The left side frame of a toy buggy's roll cage ties the body's cross pieces together and shows as tubes with a window net. Coordinates are x to the tail from mid-wheelbase, z from the ground, and distance left of the car's middle. It screws to the body at x -22 and 14, z 122, on a face 36.5 mm out. Screws of 2.6 mm take the bumper (-130.5, 124.6), dash (-70, 143.2), roof rack (19, 190.6) and wing (82.5, 149.7). Pegs of 2.4 mm enter at (-86, 143.2) and (51, 189), and tongues 6 x 2.4 mm at (30, 154.6), (54, 154.6) and (102, 150.9). An outer panel screws on at (-44, 136), (29, 127) and (51, 130.8), its back 44.5 mm out. Shock screws with 6.8 mm heads at x ±67.5, z 128.6 must come out past it. Above z 155 the cage leans inward by 0.19 mm per mm. Its edge must clear the body's rim, whose top is at z 114 between x ±45; the hood, whose edge rises from (-133, 140.6) to (-65.5, 149.7); and the roof, whose edge runs through (-46.6, 171.5), (-38.7, 179.4), (-7.8, 179.4) and (0.8, 171.5), then level to x 21.5. A 30 N push down on the bumper, at x -148, puts 15 N on this side. The same push on the wing, at x 155 and 40 mm out, puts 31 N on it. Yearly need: 50,000.

One moulding replaces a frame of separate tubes. A 2.5 mm plate follows the upright and leaning planes, and round bars of 3 to 4.2 mm stand on it where tubes should show.

The bumper load governs the nose. Just behind its braces, at x -105, the plate is 7.6 mm deep, and 15 N at 43 mm gives 645 N mm, or about 27 MPa. Nylon 6 carries that, and it lets the thin bars and the 1.2 mm net strands bend and return where a more brittle plastic would crack.

The wing works the tail harder. Levered about the wing's screw, its tongue at x 102 bears down with 31 x 72.5 / 19.5, or 115 N at worst. The strips above and below the tail's window share this. Half of it bends the lower strip, 5.2 mm deep and 13 mm long, by about 375 N mm, which with the strip's thrust comes to about 38 MPa. Moist nylon 6 yields near 45 MPa, so the tail holds, but with little in hand.

Pegs and tongues locate the cross pieces, so none needs more than one screw a side. The bumper's end also sits in a square socket, which stops it turning about its screw. Three 5.6 mm bosses stand 5.5 mm off the plate to meet the panel. Notches of 7.6 mm let the shock screws out without taking the cage off. Windows between the bars save material.

The part in CadQuery (millimetres):

```python
"""Left cage side. The car's left is -y, so distances left of its middle are negative here."""

from math import cos, radians, sin, tan
import cadquery as cq

WALL = 2.0
RIB_DRAFT = 0.6
BOSS_D = 5.6
PILOT_D = 2.1
CLEAR_D = 3.0
SCREW_D = 2.6
SLIM_BOSS_D = 2 * SCREW_D
SPOT_D = 5.4
PEG_HOLE_D = 2.6
SIDES = (-1, 1)
SHOCK_FOOT = (110, 55)
SHOCK_L = 85
SHOCK_LEAN = 30
SHOCK_TOP = (SHOCK_FOOT[0] - SHOCK_L * sin(radians(SHOCK_LEAN)), SHOCK_FOOT[1] + SHOCK_L * cos(radians(SHOCK_LEAN)))
CAGE_SCREWS = [(-22, 122), (14, 122)]
CAGE_Y, CAGE_T, CAGE_KNEE, CAGE_LEAN, CAGE_BAR = 36.5, 2.5, 155, 0.19, 3.4
CAGE = [(-132, 137), (-132, 140.4), (-64.5, 149.5), (-62.5, 153), (-44, 173.4), (-38.5, 179.2), (-8, 179.2), (0.6, 171.2), (23.5, 171.2), (24.5, 163), (33, 163),
        (60, 160), (66, 154), (110.5, 154), (107.5, 139.3), (79, 132.5), (63.5, 127.5), (60, 117), (53, 109), (46, 109), (46, 114.3), (-46, 114.3),
        (-46, 108.5), (-51, 107.6), (-64.3, 115.4), (-64.3, 127), (-111, 137.8), (-116, 138.6)]
CAGE_WINDOWS = [[(-73, 134), (-73, 138), (-80, 138), (-80, 135.6)], [(-84, 136.6), (-84, 139.2), (-95, 139.4)],
                [(87.5, 146.8), (104, 146.8), (103.2, 143.4), (90, 140.5)], [(-61, 118.6), (-58.6, 120.6), (-52.6, 113.4), (-55, 111.4)],
                [(-37, 129), (22, 131), (22, 146), (-37, 146)], [(36, 135), (60, 136), (60, 147), (36, 147)]]
ACCESS_D = 7.6  # a notch through which the shock's upper screw comes out
NET = [(-42, 160), (-36, 151), (6, 151), (14.5, 159), (12, 168.6), (-0.6, 168.6), (-9, 176.8), (-28, 176.8)]
NET_PITCH, NET_BAR = 6.8, 1.2
CAGE_SEAMS, CAGE_RING = [((-45, 159.5), (-42, 154)), ((15.4, 170), (16.6, 161))], (-52, 110.2)
RACK_NODES = [(19, 190.6), (51, 189)]
ROLL_BARS = [(RACK_NODES[0], (35, 161.5)), (RACK_NODES[1], (41, 161.5)), (RACK_NODES[1], (76, 162.6))]
TAIL_TUBE = [(30, 161.2), (60, 161.2), (79, 163), (97, 172)]
BUMPER_X = (-148, -130.5)
BUMPER_Z = 124.6
TENON = (6, 2.4)
NOSE_SOCKET = (8.4, 2)  # outside, depth
DASH_Z = 143.2
DASH_PEG_X = -86
DASH_SCREW_X = -70
WING_FOOT, WING_SCREW = (102, 150.9), (82.5, 149.7)
TIES = [(BUMPER_X[1], BUMPER_Z), (DASH_SCREW_X, DASH_Z), RACK_NODES[0], WING_SCREW]  # screws that hold the cage sides to bumper, dash, rack and wing
DECK_Z = 154.6
DECK_TENONS = (30, 54)
PANEL_Y = 46.5
PANEL_SCREWS = [(-44, 136), (29, 127), (51, 130.8)]


def flank(y):
    """The upright plane at y; sketches in it are (x, z), and it faces -y."""
    return cq.Workplane("XZ", origin=(0, y, 0))


def across(outline, y0, y1):
    """An (x, z) outline drawn straight from y0 to y1."""
    return flank(y0).polyline(outline).close().extrude(y0 - y1)


def pilot(at, depth, d=PILOT_D, draft=RIB_DRAFT):
    """A hole along +y with a lead-in, for a tapping screw, a peg or a knurl."""
    profile = [(0, 0), (d / 2 + 0.35, 0), (d / 2, 0.5), (d / 2 - depth * tan(radians(draft)), depth), (0, depth)]
    return cq.Workplane("XY", origin=at).polyline(profile).close().revolve(360, (0, 0), (0, 1))


def bar(start, end, d):
    run = end - start
    return cq.Solid.makeCylinder(d / 2, run.Length, start, run)


def tube(points, d, bend):
    """A round bar along points, with bends of that radius; it sets out along x."""
    path = cq.Wire.makePolygon(points).fillet(bend)
    return cq.Workplane("YZ", origin=points[0].toTuple()).circle(d / 2).sweep(path)


def cage_y(z):
    """How far the middle of a cage side stands from the car's middle at the height z."""
    return CAGE_Y + CAGE_T / 2 - CAGE_LEAN * max(z - CAGE_KNEE, 0)


def cage_layer(inner, outer):
    """A layer that follows the left cage side, from inner to outer of its middle."""
    heights = (90, CAGE_KNEE, 210)
    outline = [*[(-cage_y(z) - inner, z) for z in heights], *[(-cage_y(z) - outer, z) for z in reversed(heights)]]
    return cq.Workplane("YZ", origin=(-160, 0, 0)).polyline(outline).close().extrude(300)


def at(x, z):
    return cq.Vector(x, -cage_y(z), z)


nose = (BUMPER_X[1], BUMPER_Z)

meshes = [(-14 + (i - 4.5) * NET_PITCH + shift, 163 + (j - 2.5) * NET_PITCH + shift)
          for shift in (0, NET_PITCH / 2) for i in range(10) for j in range(6)]
net = (
    flank(-20)
    .pushPoints(meshes)
    .polygon(4, NET_PITCH - NET_BAR * 2 ** 0.5)
    .extrude(30)
    .intersect(across(NET, -20, -50))
    .solids()
    .filter(lambda mesh: mesh.Volume() > 4 * 30)
)

part = across(CAGE, -20, -50).cut(net)
for window in CAGE_WINDOWS:
    part = part.cut(across(window, -20, -50))
part = (
    part
    .union(flank(-20).center(*RACK_NODES[1]).circle(3.2).extrude(30))
    .cut(flank(-20).pushPoints([(end * SHOCK_TOP[0], SHOCK_TOP[1]) for end in SIDES]).circle(ACCESS_D / 2).extrude(30))
    .intersect(cage_layer(-CAGE_T / 2, CAGE_T / 2))
)

seam_layer = cage_layer(CAGE_T / 2 - 0.5, CAGE_T)
for (x0, z0), (x1, z1) in CAGE_SEAMS:
    seam = across([(x0 - 0.6, z0), (x1 - 0.6, z1), (x1 + 0.6, z1), (x0 + 0.6, z0)], -20, -50)
    part = part.cut(seam.intersect(seam_layer))

ring = (
    cq.Workplane("XY", origin=(CAGE_RING[0], -CAGE_Y - CAGE_T, CAGE_RING[1]))
    .polyline([(0.8, 0), (1.7, 0), (1.5, -0.5), (1, -0.5)])
    .close()
    .revolve(360, (0, 0), (0, 1))
)
part = part.union(ring)

rack_node = at(*RACK_NODES[0])
part = part.union(bar(rack_node + cq.Vector(0, CAGE_T / 2, 0), rack_node - cq.Vector(0, CAGE_T / 2, 0), 7))

socket = (
    flank(NOSE_SOCKET[1] - CAGE_Y)
    .center(*nose)
    .rect(NOSE_SOCKET[0], NOSE_SOCKET[0])
    .extrude(NOSE_SOCKET[1] + CAGE_T)
    .edges("|Y")
    .fillet(1.5)
)
part = part.union(socket)

part = part.union(tube([at(*p) for p in TAIL_TUBE], CAGE_BAR + 0.3, 12))
for k, (start, end) in enumerate(ROLL_BARS):
    run = (at(*end) - at(*start)).normalized()
    part = part.union(bar(at(*start) + run * 2, at(*end), CAGE_BAR - 0.1 * k))
part = (
    part
    .union(bar(at(RACK_NODES[0][0] + 2, RACK_NODES[0][1]), at(RACK_NODES[1][0] - 2, RACK_NODES[1][1]), CAGE_BAR - 0.4))
    .union(bar(at(nose[0] + 3, nose[1] + 2.2), at(-105, 140.4), CAGE_BAR + 0.5))
    .union(bar(at(nose[0] + 0.6, nose[1] + 3.2), at(nose[0] + 0.6, 139.8), CAGE_BAR + 0.8))
    .union(bar(at(-60.5, CAGE_KNEE - 1.6), at(-44.5, 171), CAGE_BAR + 0.3))
)

boss_l = PANEL_Y - WALL - CAGE_Y - CAGE_T
for x, z in PANEL_SCREWS:
    boss = cq.Solid.makeCone(BOSS_D / 2 + boss_l * tan(radians(RIB_DRAFT)), BOSS_D / 2, boss_l,
                             cq.Vector(x, -CAGE_Y - CAGE_T, z), cq.Vector(0, -1, 0))
    part = part.union(boss).cut(pilot((x, WALL - PANEL_Y, z), 6.8))

part = part.cut(flank(-25).center(*nose).rect(SLIM_BOSS_D + 0.2, SLIM_BOSS_D + 0.2).extrude(CAGE_Y - 25))
for places, d in (([*CAGE_SCREWS, *TIES], CLEAR_D), ([RACK_NODES[1], (DASH_PEG_X, DASH_Z)], PEG_HOLE_D)):
    part = part.cut(flank(-25).pushPoints(places).circle(d / 2).extrude(20))
for way in SIDES:
    part = part.cut(cq.Solid.makeCylinder(SPOT_D / 2, 2, rack_node + cq.Vector(0, way * CAGE_T / 2, 0), cq.Vector(0, way, 0)))
slots = (
    flank(-25)
    .pushPoints([WING_FOOT, *[(x, DECK_Z) for x in DECK_TENONS]])
    .rect(TENON[0] + 0.2, TENON[1] + 0.2)
    .extrude(20)
)
part = part.cut(slots)

result = part
```
